- Closes the chamber behind a charge impeller at the rear of a hydraulic pump. It comes off when the impeller is serviced.
- Datum: the pump's flat rear face, 130 mm across.
- Chamber: 92 mm bore, with a 1.5 mm lead-in at 45°.
- Four M6 threads, 15 mm deep, on an 82 mm square.
- Inside, the turning shaft ends 14 mm from the datum; the 80 mm impeller starts at 18 mm.
- The oil comes from a vented tank and can fall below atmospheric pressure, so air must not leak in. The impeller adds about 0.2 bar.
- Outside: mud, dust and washing down on a bulldozer.
- Room behind the datum: 57 mm.
- 400 a year.

This is a round lid with almost no load: 0.2 bar on a 92 mm bore pushes with 133 N. What matters is a tight joint that opens again. I turn it from grey iron bar, since the lathe makes everything but the screw holes and their recesses.

A 91.9 mm spigot centres it in the bore. It is 10 mm long, which leaves 4 mm to the end of the shaft. Its groove is 87.2 mm across at the floor, so a 3 mm O-ring is squeezed by 0.6 mm. The seal is radial and doesn't depend on how hard the screws pull.

The rim is 7 mm thick under the M6 heads, and recesses in the 18 mm boss make room for them. The O-ring holds the cover when the screws are out, so the outer 2.5 mm of the rim stands 1.2 mm off the pump's face, where a blade can pry.

The part in FreeCAD (millimetres):

```python
"""Cover."""

import math
import FreeCAD as App
import Part
from FreeCAD import Vector


def four(a, b):
    return [(a, b), (-a, b), (-a, -b), (a, -b)]


BREAK = 0.5
REAR_R = 65
COVER_RIM_T = 7
COVER_BOSS = (116, 18)
COVER_BOLTS = four(41, 41)
COVER_SCALLOP = 12
PRY_GROOVE = (125, 1.2)
COVER_SPIGOT = (91.9, 10)
COVER_GROOVE = (87.2, 4)
COVER_GROOVE_Z = -3


def turned(points):
    """Makes a round piece from the (diameter, z) corners of its outside."""
    points = [(0, points[0][1])] + points + [(0, points[-1][1])]
    corners = [Vector(d / 2, 0, z) for d, z in points]
    section = Part.Face(Part.makePolygon(corners + corners[:1]))
    return section.revolve(Vector(0, 0, 0), Vector(0, 0, 1), 360)


COVER_OUTSIDE = [(COVER_BOSS[0] - 2, COVER_BOSS[1]), (COVER_BOSS[0], COVER_BOSS[1] - 1), (COVER_BOSS[0], COVER_RIM_T), (2 * REAR_R - 2, COVER_RIM_T), (2 * REAR_R, COVER_RIM_T - 1)]
COVER_INSIDE = [
    (2 * REAR_R, PRY_GROOVE[1] + BREAK), (2 * (REAR_R - BREAK), PRY_GROOVE[1]), PRY_GROOVE, (PRY_GROOVE[0], BREAK), (PRY_GROOVE[0] - 2 * BREAK, 0),
    (COVER_SPIGOT[0], 0),
    (COVER_SPIGOT[0], COVER_GROOVE_Z), (COVER_GROOVE[0], COVER_GROOVE_Z),
    (COVER_GROOVE[0], COVER_GROOVE_Z - COVER_GROOVE[1]), (COVER_SPIGOT[0], COVER_GROOVE_Z - COVER_GROOVE[1]),
    (COVER_SPIGOT[0], 1 - COVER_SPIGOT[1]), (COVER_SPIGOT[0] - 2, -COVER_SPIGOT[1]),
]

# The seam of the turned body runs through a scallop, so it does not split the boss
cover = turned(COVER_OUTSIDE + COVER_INSIDE).rotated(Vector(0, 0, 0), Vector(0, 0, 1), 45)

# Bolt hole, scallop and the scallop's broken edge in one cutter, its seam facing outwards
cutter = turned([
    (6.6, 0), (6.6, COVER_RIM_T), (COVER_SCALLOP, COVER_RIM_T),
    (COVER_SCALLOP, COVER_BOSS[1] - BREAK), (COVER_SCALLOP + 2 * BREAK, COVER_BOSS[1]),
])
for x, y in COVER_BOLTS:
    outwards = App.Rotation(Vector(0, 0, 1), math.degrees(math.atan2(y, x)))
    cover = cover.cut(cutter.transformed(App.Placement(Vector(x, y, 0), outwards).toMatrix()))

result = cover.removeSplitter()
Part.show(result)
```
